The horn turns a servo's rotation into the push of a steering link. Racers take it off and refit it by hand to trim the steering. Heights are from the top of the servo's bearing boss, which stands still.

- Shaft: 23-tooth spline, 5.9 mm over the tips and 5.3 mm at the roots, ending at 3.1 mm, tapped M3 for 5 mm.
- Screw: M3 × 5, head 6.2 mm across.
- Links: 1.5 mm holes at 8 mm radius, with a choice of positions to both sides and both ends.
- Load: 51 N at one hole, either way, which is 0.41 N·m at the spline.
- It must not rub on the boss, and it must have no play on the spline.
- Indoor track, dust, knocks. 12,000 a year, plus spares.

No play, yet removable by hand: that asks for a slightly tight socket in a material that gives a little. Acetal does this, with the socket 0.015 mm under the spline's size. It is moulded over a splined core and parts at the disc's underside.

The socket is 3 mm deep and starts 0.1 mm above the boss. Its 23 flanks share 0.41 N·m at about 8 MPa. Over the spline's end 0.8 mm of hub remains for the screw to clamp, and 4.2 mm of thread engages.

The disc is 20.5 mm across and 1.3 mm thick. A link at 51 N presses its hole with 51 / (1.5 × 1.3) = 26 MPa, and 1.5 mm of rim stays outside each hole.

There are eight holes: one at each end and three at each side, 30° apart. Spline teeth are 15.65° apart, so turning the horn by two teeth and moving one hole shifts neutral by only 1.3°.

The part in build123d (millimetres):

```python
"""Horn, drawn from its underside, 0.1 mm above the boss. The heights among the constants are from the underside of the servo's case, 30 mm below the boss's top."""

import math
from build123d import *

BOSS_TOP = 30
END_PLAY = 0.1
BEARING_BORE = 6
SPLINE_TEETH, SPLINE_D, SPLINE_ROOT_D, SPLINE_TOP, SPLINE_PRESS = 23, 5.9, 5.3, 33.1, 0.015
HORN_D, HORN_FACE, HORN_THICK, HORN_EDGE = 20.5, 32.9, 1.3, 0.3
HUB_D, HUB_TOP_D, HUB_TOP = 8.8, 8, 33.9
SOCKET_D, SOCKET_NOSE_D, HORN_Z = 8.4, 8, BOSS_TOP + END_PLAY
HORN_HOLE, HORN_HOLE_R, HORN_HOLE_STEP, HORN_SCREW_CLEAR = 1.5, 8, 30, 3.2
UP = (Align.CENTER, Align.CENTER, Align.MIN)


def level(z):
    return Plane.XY.offset(z)


def polar(radius, angle):
    return radius * math.cos(math.radians(angle)), radius * math.sin(math.radians(angle))


def spline_outline(play=0):
    """Sanwa output spline: 23 straight-flanked serrations."""
    pitch = 360 / SPLINE_TEETH
    tooth = [(SPLINE_ROOT_D, -0.4), (SPLINE_D, -0.12), (SPLINE_D, 0.12), (SPLINE_ROOT_D, 0.4)]
    with BuildSketch(mode=Mode.PRIVATE) as outline:
        Polygon(*[polar((d + play) / 2, (k + part) * pitch) for k in range(SPLINE_TEETH) for d, part in tooth], align=None)
    return outline.sketch


face, hub_top = HORN_FACE - HORN_Z, HUB_TOP - HORN_Z
under = face - HORN_THICK
with BuildPart() as horn:
    with BuildSketch(Plane.XZ):
        Polygon((0, 0), (SOCKET_NOSE_D / 2, 0), (SOCKET_D / 2, under), (HORN_D / 2, under), (HORN_D / 2, face), (HUB_D / 2, face), (HUB_TOP_D / 2, hub_top), (0, hub_top), align=None)
        fillet([v for v in vertices() if v.X > 0 and v.Y > 0 and (v.X < HORN_D / 4 or v.Y > under + HORN_EDGE)], HORN_EDGE)
    revolve(axis=Axis.Z)
    # Socket, 3 mm deep and a thumb's push on the Sanwa 23-tooth spline, with a lead-in
    with BuildSketch():
        add(spline_outline(-SPLINE_PRESS))
    extrude(amount=SPLINE_TOP - HORN_Z, mode=Mode.SUBTRACT)
    Cone(BEARING_BORE / 2, SPLINE_ROOT_D / 2, HORN_EDGE, align=UP, mode=Mode.SUBTRACT)
    with Locations(level(hub_top)):
        Hole(HORN_SCREW_CLEAR / 2)
    # Link holes: one at each end, three at each side
    angles = [0, 180, *(side + k * HORN_HOLE_STEP for side in (90, 270) for k in (-1, 0, 1))]
    with Locations(level(face)), Locations([polar(HORN_HOLE_R, angle) for angle in angles]):
        Hole(HORN_HOLE / 2)

result = horn.part
```
